Please design the lower left side cover of a heating and cooling cabinet. Measure from the middle of the opening's lower edge, as seen from outside. The opening is 600 mm wide between posts, and the next cover starts 999 mm up. Four M5 bosses stand at 275 mm to each side, 85 and 915 mm up, 1.2 mm behind the posts' outer faces; the cover ends flush with these. Frame rails begin 20 mm behind the same faces.

Two socket units mount on it, 250 mm toward the front. One is centred 415 mm up, with a body of 45 x 127 mm and two 4.2 mm tapping screws 144 mm apart vertically. The other is 287 mm up, 45 x 43 mm, with screws 60 mm apart.

Some of the machine's warm air must leave here. Compressors stand 40 to 290 mm up, heaters 530 to 940 mm. No 12 mm finger may enter. Indoor use, 200 a year.

The 1.2 mm step at the bosses fixes the sheet's thickness. I use brushed stainless 304, 594 x 996 mm, which leaves 3 mm on each side and below the next cover. Its edges fold back 12 mm to stiffen it and stay 8 mm clear of the frame rails.

The air leaves by two fields of 56 slots each, centred 225 and 635 mm up, near the compressors and the heaters' lower half. Each slot is 70 x 6 mm, half the width of the finger it must stop. Together they open about 0.046 m2.

The socket bodies pass through windows of 46 x 128 and 46 x 44 mm, with 0.5 mm of play all round, and 3.2 mm holes take their tapping screws. Repeated slots suit a punch press, which needs no special die for this cover. Folding follows, and the cut edges are brushed round.

The part in CadQuery (millimetres):

```python
"""Left panel. The origin is the middle of its outer face, 498 above the opening's lower edge; x runs to the cabinet's front, y up and z outward.
The heights among the constants count from the floor, which lies 85 below that edge."""

import cadquery as cq

DEPTH = 700
SKIRT_Z = 85  # lower edge of posts and panels
POST = 50
BAY_D = DEPTH - 2 * POST
RAIL = 30
CLEAR = {3: 3.4, 4: 4.5, 5: 5.5, 6: 6.6, 8: 9}  # clearance holes, ISO 273 medium
PILOT = 3.2  # for tapping screws 4.2
MID_Z = 1096
SKIN_T, PANEL_DEEP, GAP = 1.2, 12, 3
SIDE_W = BAY_D - 2 * GAP
SCREW_INSET = 25  # from a post to a panel's screw
LOWER_SCREWS_Z = (170, 1000)
VENT, VENT_PITCH = (70, 6), (85, 16)
SIDE_SEAM_Z = MID_Z - RAIL / 2  # each side's two panels meet on the middle rail
LOWER_H = SIDE_SEAM_Z - SKIRT_Z
LOWER_SIDE = (SKIRT_Z + LOWER_H / 2, LOWER_H, LOWER_SCREWS_Z, ((310, (4, 14)), (720, (4, 14))))  # middle, height, screws, fields of vents
SOCKETS_Y, SOCKETS_W = -250, 60  # covered sockets on the left side
SOCKETS = {"Data sockets": (500, 160, 11), "Probe sockets": (372, 76, 8)}  # height of the middle, length, how far they stand out
SOCKETS_RIM = 8  # from an end to its screw
SOCKETS_WINDOW = SOCKETS_W - 14


def fold(plane, w, deep, t, width):
    """A folded strip whose section lies in the plane, with an inside radius of one thickness."""
    return (
        cq.Workplane(plane)
        .moveTo(w / 2, -deep)
        .lineTo(w / 2, -2 * t)
        .tangentArcPoint((-2 * t, 2 * t))
        .lineTo(-w / 2 + 2 * t, 0)
        .tangentArcPoint((-2 * t, -2 * t))
        .lineTo(-w / 2, -deep)
        .lineTo(-w / 2 + t, -deep)
        .lineTo(-w / 2 + t, -2 * t)
        .tangentArcPoint((t, t))
        .lineTo(w / 2 - 2 * t, -t)
        .tangentArcPoint((t, -t))
        .lineTo(w / 2 - t, -deep)
        .close()
        .extrude(width / 2, both=True)
    )


def tray(w, h, deep, t):
    """A sheet with its outer face on z = 0 and four flanges toward -z, notched at the corners."""
    return fold("XZ", w, deep, t, h - 4 * t).union(fold("YZ", h, deep, t, w - 4 * t))


def panel_screws(bay, heights, middle):
    return [(s * (bay / 2 - SCREW_INSET), z - middle) for z in heights for s in (-1, 1)]


def side_panel(middle, height, screws, fields, sockets=()):
    panel = tray(SIDE_W, height, PANEL_DEEP, SKIN_T).copyWorkplane(cq.Workplane("XY"))
    panel = panel.pushPoints(panel_screws(BAY_D, screws, middle)).hole(CLEAR[5])
    for z, length, _ in sockets:
        window = (
            cq.Workplane("XY")
            .center(-SOCKETS_Y, z - middle)
            .rect(SOCKETS_WINDOW, length - 4 * SOCKETS_RIM)
            .extrude(-SKIN_T)
            .edges("|Z")
            .fillet(2)
        )
        spots = [(-SOCKETS_Y, z - middle + s * (length / 2 - SOCKETS_RIM)) for s in (-1, 1)]
        panel = panel.cut(window).pushPoints(spots).hole(PILOT)
    for z, (columns, rows) in fields:
        panel = (
            panel.copyWorkplane(cq.Workplane("XY", origin=(0, z - middle, 0)))
            .rarray(*VENT_PITCH, columns, rows)
            .slot2D(*VENT)
            .cutBlind(-SKIN_T)
        )
    return panel


result = side_panel(*LOWER_SIDE, SOCKETS.values())
```
